This is the lower length of a sink tap's 25 mm water column, and a pot-filling spout swivels on it. It screws into the tap body's M20x1 port, which has a 20.4 mm sealing bore 3.1 mm deep and 17.5 mm of depth to the thread's end. An upper pipe, 25 mm outside, screws on above with an M18x1 port of the same depths and an 18.4 mm sealing bore. The spout's hub is 28 mm tall, with its middle 188 mm above the body's top face. It has a 22 mm bore that is clean for sealing from 6.5 to 9.5 mm either side of the middle, and an 8 mm side port at the middle. Bearing rings with a 21.7 mm bore and 1 mm flanges sit at both its ends. Water at 500 kPa and 80 °C must reach the spout at every angle and also carry on upward. Bending reaches 18 N·m below the spout. Yearly need: 3,000.

I turn it in CW617N brass, cross-drill it in a jig and chrome it. The 25 mm body ends in a shoulder at 173 mm, and a 21.5 mm journal runs on for 30.5 mm. Hub and two flanges take 30 mm, so the spout keeps 0.5 mm of end play once the upper pipe is tight on the journal's end.

A 5 mm hole right through the journal opens into a groove 9 mm wide, which feeds the hub's port all round. Seal grooves 18.6 mm in diameter lie 7.7 mm above and below; with 2 mm cord in the 22 mm bore the squeeze is 15%.

The bore is only 10 mm. At 15 mm the upper stud's 16 mm relief would keep only 0.5 mm of wall. The thread reliefs hold the end O-rings, and the lower one, 18 mm across, is the weakest section under the full moment: 18,000 / 518 = 35 MPa.

CAD program (CadQuery, mm):

```python
"""Lower riser."""

import cadquery as cq

M20, M18 = 20, 18
PITCH = 1
RELIEF = 3.1
LEAD = 0.9
EDGE = 0.3  # broken edges
DECK = 85
MIXER_Z, SPOUT_Z = (DECK + h for h in (90, 328))
BODY_TOP = 50
RISER_D = 25
SWIVEL_H = 28
RING_T = 1
LOWER_BORE = 10
RISER_STUD = 16
JOURNAL_D = 21.5
END_PLAY = 0.5
SEAL_OFFSET = 7.7
SEAL_GROOVE = (18.6, 2.5)
FEED_GROOVE = (19, 9)
FEED_D = 5
JOURNAL_L = SWIVEL_H + 2 * RING_T + END_PLAY
LOWER_L = SPOUT_Z - SWIVEL_H / 2 - RING_T - MIXER_Z - BODY_TOP
JOURNAL_MID = LOWER_L + RING_T + SWIVEL_H / 2


def groove(d, width, z):
    return (
        cq.Workplane("XY", origin=(0, 0, z - width / 2))
        .circle(RISER_D / 2)
        .circle(d / 2)
        .extrude(width)
    )


def stud(d, length):
    lead = round(0.7 * PITCH, 1)
    r, neck = d / 2, d / 2 - 1
    return (
        cq.Workplane("XZ")
        .polyline([
            (0, 0),
            (r, 0),
            (r, LEAD),
            (neck, LEAD),
            (neck, RELIEF),
            (r, RELIEF),
            (r, length - lead),
            (r - lead, length),
            (0, length),
        ])
        .close()
        .revolve(360, (0, 0, 0), (0, 1, 0))
    )


def make_lower_riser():
    riser = (
        cq.Workplane("XY")
        .circle(RISER_D / 2)
        .extrude(LOWER_L)
        .faces("<Z or >Z")
        .edges()
        .chamfer(EDGE)
    )
    journal = (
        cq.Workplane("XY", origin=(0, 0, LOWER_L))
        .circle(JOURNAL_D / 2)
        .extrude(JOURNAL_L)
        .faces(">Z")
        .edges()
        .chamfer(EDGE)
    )
    body = riser.union(journal).cut(groove(*FEED_GROOVE, JOURNAL_MID))
    for side in (-1, 1):
        body = body.cut(groove(*SEAL_GROOVE, JOURNAL_MID + side * SEAL_OFFSET))
    feed = (
        cq.Workplane("YZ", origin=(0, 0, JOURNAL_MID))
        .circle(FEED_D / 2)
        .extrude(RISER_D / 2, both=True)
    )
    return (
        body
        .union(stud(M20, RISER_STUD).rotate((0, 0, 0), (1, 0, 0), 180))
        .union(stud(M18, RISER_STUD).translate((0, 0, LOWER_L + JOURNAL_L)))
        .faces(">Z")
        .workplane(origin=(0, 0, 0))
        .hole(LOWER_BORE)
        .cut(feed)
    )


result = make_lower_riser()
```
